Cover for a toy's battery bay. Datum: the centre of the bay, on its rim plane; up is positive.

The opening is 55.7 mm wide and 44.3 mm high, in a housing 60.1 mm wide at the rim that ends 24.2 mm below the datum. Above the opening, from +23.7, a 1.6 mm thick lip stands on the rim plane. Under it are two pockets, 7.4 mm wide and 2 mm deep, at 14 mm either side, reaching up to +25.3. A threaded M2.5 insert sits at −27.5, with its mouth 5 mm below the rim plane.

Three cells lie across the bay at −14.6, 0 and +14.6. The largest come to 1.6 mm below the rim plane and must stay put when the toy is dropped. The bought screw is M2.5 × 10, with thread on its last 4 mm and a 1.8 mm waist above. Opening must need a tool, and the screw must stay with the cover. 100,000 a year.

Tool access and a kept screw decide this part. At the top, two 7 mm tabs hook 1.5 mm under the lip, so a single screw at the bottom is enough.

The screw is threaded through a tapped web, 2.2 mm thick. Once through, its 1.8 mm waist turns freely there. Undone, its 4 mm of thread lies in a collar below the web, which is 4.4 mm deep inside, and the web keeps it from falling out. The collar reaches 5 mm down and rests at the insert's mouth.

The plate is moulded ABS, 60 mm wide and 1.6 mm thick, level with the lip. A rounded tongue at its foot carries the screw. Two ribs on the inside, 1.5 mm deep, stop 0.1 mm short of the largest cells and hold them in. Everything draws straight out of the mould. The screw's hole is cored, then sized and tapped in a jig.

CAD program (CadQuery, mm):

```python
"""Battery door, in the toy's own frame: y points out of the bay, z is up, and the brief's datum is at (0, 33.3, 175.7). The screw's waist turns freely in the door's tapped hole. Undone, its thread lies in the collar, clear of the insert, and the door keeps it."""

import math
import cadquery as cq

THIN = 1.6
DRAFT = 1
FINE = 0.6
SCREW_CLEAR = 2.9
POST = 5.5
BAY_Z = 175.7
BAY_RIM = 33.3
BAY_HIGH = 44
PACK_W, PACK_Z, DOOR_SCREW_Z, DOOR_TAB_X, DOOR_TAB_W = 60.4, (151.4, 202.8), 148.2, 14, 7
DOOR_SCREW = (2.5, 10)
DOOR_COLLAR, DOOR_WEB = (5.8, 5), 2.2


def oblong(places, width, height, radius):
    return cq.Sketch().push(places).rect(width, height).reset().vertices().fillet(radius)


def pin(d, start, end, draft=DRAFT):
    """Round post or hole on the screw's axis, into the bay: d across at start, and wider toward end by the draft."""
    far = d / 2 + (end - start) * math.tan(math.radians(draft))
    seat = cq.Vector(0, BAY_RIM - start, DOOR_SCREW_Z)
    return cq.Workplane(obj=cq.Solid.makeCone(d / 2, far, end - start, seat, cq.Vector(0, -1, 0)))


outside = cq.Plane((0, BAY_RIM, 0), (-1, 0, 0), (0, 1, 0))  # faces +y, out of the bay
inside = cq.Plane((0, BAY_RIM, 0), (1, 0, 0), (0, -1, 0))  # faces -y
bay_top = BAY_Z + BAY_HIGH / 2

panel = oblong([(0, (PACK_Z[0] + bay_top + 1.5) / 2)], PACK_W - 0.4, bay_top + 1.5 - PACK_Z[0], 2.3)
door = cq.Workplane(outside).placeSketch(panel).extrude(THIN, taper=2 * DRAFT)
lug = (
    cq.Workplane(outside)
    .pushPoints([(0, DOOR_SCREW_Z + 2)])
    .slot2D(4 + POST + 3, POST + 3, 90)
    .extrude(THIN, taper=2 * DRAFT)
)
tabs = (
    cq.Workplane(inside)
    .placeSketch(oblong([(s * DOOR_TAB_X, bay_top + 1) for s in (1, -1)], DOOR_TAB_W, 4.4, 0.5))
    .extrude(THIN - 0.1, taper=3)
)
ribs = (
    cq.Workplane(inside)
    .pushPoints([(s * 7, BAY_Z) for s in (1, -1)])
    .rect(1.1, BAY_HIGH - 7)
    .extrude(1.5, taper=3)
)
screw_hole = (
    cq.Workplane(inside)
    .pushPoints([(0, DOOR_SCREW_Z)])
    .circle(DOOR_SCREW[0] / 2)
    .extrude(2 * THIN, both=True)
)

door = (
    door.union(lug)
    .union(tabs)
    .union(ribs)
    .union(pin(DOOR_COLLAR[0], 0, DOOR_COLLAR[1], -DRAFT))
    .cut(pin(SCREW_CLEAR, DOOR_WEB - THIN, DOOR_COLLAR[1], FINE))
    .cut(screw_hole)
)

result = door
```
